A combat robot's 33 kg rotor turns on a fixed upright spindle. I need the piece that roots this spindle in the frame.

Datum is the top of the frame's steel seat, on the rotor's axis. The seat is 160 by 148 mm and 10 mm thick, with a 70.1 mm bore and six M12 threads on a 120 mm circle, the first 30 degrees from the long axis. The spindle's lower end is 40.08 mm across and 60 mm long, under a 50 mm collar whose underside must sit 50 mm up. An M16 thread enters it from below. The turning hub starts 65 mm above the datum, and the robot's floor lies 60 mm below.

A hard hit tips the spindle with about 3 kN m. It must never work loose. Only one is made, and the robot is close to its weight limit.

With 3 kN m trying to lever the spindle out, I grip its whole 60 mm. The bore is 40 mm, so the spindle goes in with 0.08 mm of interference while the foot is warm. An M16 screw from below, through an 18 mm floor, pulls the collar down on the top face.

The foot is turned from 7075-T6, about a third of steel's weight. Its flange is 146 mm across and 15 mm thick, with six 13 mm holes. Tipping loads the worst M12 screw with about 4 × 3,000 / (6 × 0.12) = 17 kN, well inside what it holds.

Above the flange the boss tapers from 74 to 56 mm, thickest where the bending is greatest. Below, a 70 mm spigot fits the seat's bore and takes the side force off the screws. It then tapers to 40 mm at 29 mm down, which leaves room for the M16 head above the floor.

CAD program (CadQuery, mm):

```python
"""Spindle foot."""

import cadquery as cq

SEAT_T = 10
FOOT_D, FOOT_T, FOOT_H, FOOT_PCD = 146, 15, 50, 120
FOOT_SPIGOT_D, FOOT_SPIGOT_H, FOOT_BOSS_D = 70, 29, (74, 56)
SPINDLE_D = 40
SPINDLE_SPIGOT_L = 60
CLEAR = {3: 3.4, 4: 4.5, 5: 5.5, 6: 6.6, 8: 9, 10: 11, 12: 13, 16: 17.5}

FOOT_SECTION = [
    (SPINDLE_D / 2, FOOT_H - 1),
    (SPINDLE_D / 2 + 1, FOOT_H),
    (FOOT_BOSS_D[1] / 2, FOOT_H),
    (FOOT_BOSS_D[0] / 2, FOOT_T),
    (FOOT_D / 2 - 1, FOOT_T),
    (FOOT_D / 2, FOOT_T - 1),
    (FOOT_D / 2, 0.5),
    (FOOT_D / 2 - 0.5, 0),
    (FOOT_SPIGOT_D / 2, 0),
    (FOOT_SPIGOT_D / 2, -SEAT_T),
    (SPINDLE_D / 2, -FOOT_SPIGOT_H),
    (CLEAR[16] / 2, -FOOT_SPIGOT_H),
    (CLEAR[16] / 2, FOOT_H - SPINDLE_SPIGOT_L - 1),
    (SPINDLE_D / 2, FOOT_H - SPINDLE_SPIGOT_L - 1),
]

result = (
    cq.Workplane("XZ")
    .polyline(FOOT_SECTION)
    .close()
    .revolve(360, (0, 0, 0), (0, 1, 0))
    .copyWorkplane(cq.Workplane("XY", origin=(0, 0, FOOT_T)))
    .polarArray(FOOT_PCD / 2, 30, 360, 6)
    .hole(CLEAR[12], FOOT_T)
)
```
